The thumb of a prosthetic hand swings sideways on a small worm drive, and must stay where it is when the current is off. This is the worm.

- Mates with a bronze wheel: module 0.8, 20 teeth, 8.8 mm tip radius, right-hand thread; centre distance 13.6 mm.
- Sits on a hollow 4.97 mm shaft. An M2 set screw, 3.9 mm from the mesh plane toward the motor, passes through the shaft onto the motor's flat.
- Runs between two bronze thrust flanges, 3.05 mm from the mesh plane on one side and 5.45 mm on the motor's side.
- Motor torque: 0.08 N m steady, 0.16 N m briefly.
- A clutch limits the wheel to 1.4 N m, which is 175 N of thrust along the worm.
- Greased, inside a closed palm.
- One per hand, 100 hands a year.

The centre distance less the wheel's 8 mm pitch radius gives the worm a pitch diameter of 11.2 mm. A single start then has a lead angle of atan(0.8/11.2) = 4.1°. That is below the friction angle of greased steel on bronze, about 5.7° at a friction of 0.1, so the thumb cannot drive it back.

A hard, smooth thread spares the bronze wheel. The worm is turned from 16MnCr5, case-hardened and ground.

Its length is 8.4 mm, which leaves 0.1 mm of end play between the flanges. The thread takes 5.6 mm of that, a little over two turns. The rest is a plain hub for the set screw. The hub is 9 mm across, just under the thread's 9.2 mm root, so the thread tool runs out freely, and it passes the wheel's teeth with 0.7 mm to spare. The 5 mm bore leaves 2.1 mm of wall under the thread.

The model, in FreeCAD:

```python
"""Worm."""

import math
import FreeCAD as App
import Part
from FreeCAD import Vector

LEAD_IN = 0.3  # chamfer of the bore, at the end away from the motor
MODULE = 0.8
WORM_PITCH_D = 11.2
WORM_LEAD = math.pi * MODULE
WORM_ENDS, WORM_HUB, WORM_HUB_FOOT, WORM_SCREW = (-3, 5.4), 9, 2.6, 3.9  # along the worm, from the mesh toward the motor; WORM_HUB is the hub's diameter
SHAFT = 5


def outline(*corners):
    """A face through corners (u, v)."""
    points = [Vector(u, 0, v) for u, v in corners]
    return Part.Face(Part.makePolygon(points + points[:1]))


def turned(*side):
    """A solid of revolution about z through (radius, z) corners."""
    return outline(*side).revolve(Vector(0, 0, 0), Vector(0, 0, 1), 360)


WORM_TIP, WORM_ROOT = WORM_PITCH_D / 2 + MODULE, WORM_PITCH_D / 2 - 1.25 * MODULE
WORM_SIDE = [(SHAFT / 2, WORM_ENDS[0] + LEAD_IN), (SHAFT / 2 + LEAD_IN, WORM_ENDS[0]), (WORM_TIP - 0.6, WORM_ENDS[0]), (WORM_TIP, WORM_ENDS[0] + 0.6), (WORM_TIP, WORM_HUB_FOOT - 0.6), (WORM_TIP - 0.6, WORM_HUB_FOOT),
             (WORM_HUB / 2, WORM_HUB_FOOT), (WORM_HUB / 2, WORM_ENDS[1]), (SHAFT / 2, WORM_ENDS[1])]


def worm_gap(radius):
    """Half the width of the worm's groove at that radius."""
    return WORM_LEAD / 4 + (radius - WORM_PITCH_D / 2) * math.tan(math.radians(20))


def make_worm():
    out = WORM_TIP + 0.1
    gap = outline((WORM_ROOT, -worm_gap(WORM_ROOT)), (out, -worm_gap(out)), (out, worm_gap(out)), (WORM_ROOT, worm_gap(WORM_ROOT)))
    helix = Part.Wire(Part.makeHelix(WORM_LEAD, WORM_LEAD, WORM_PITCH_D / 2))
    turn = helix.makePipeShell([gap.OuterWire], True, True)
    worm = turned(*WORM_SIDE)
    for k in range(-2, 2):
        place = App.Placement(Vector(0, 0, k * WORM_LEAD), App.Rotation(Vector(0, 0, 1), 90))
        worm = worm.cut(turn.transformed(place.toMatrix()))
    # The worm's set screw passes through the hollow shaft onto the motor's flat.
    return worm.cut(Part.makeCylinder(1, WORM_HUB, Vector(0, 0, WORM_SCREW), Vector(0, 1, 0)))


result = make_worm()
Part.show(result)
```
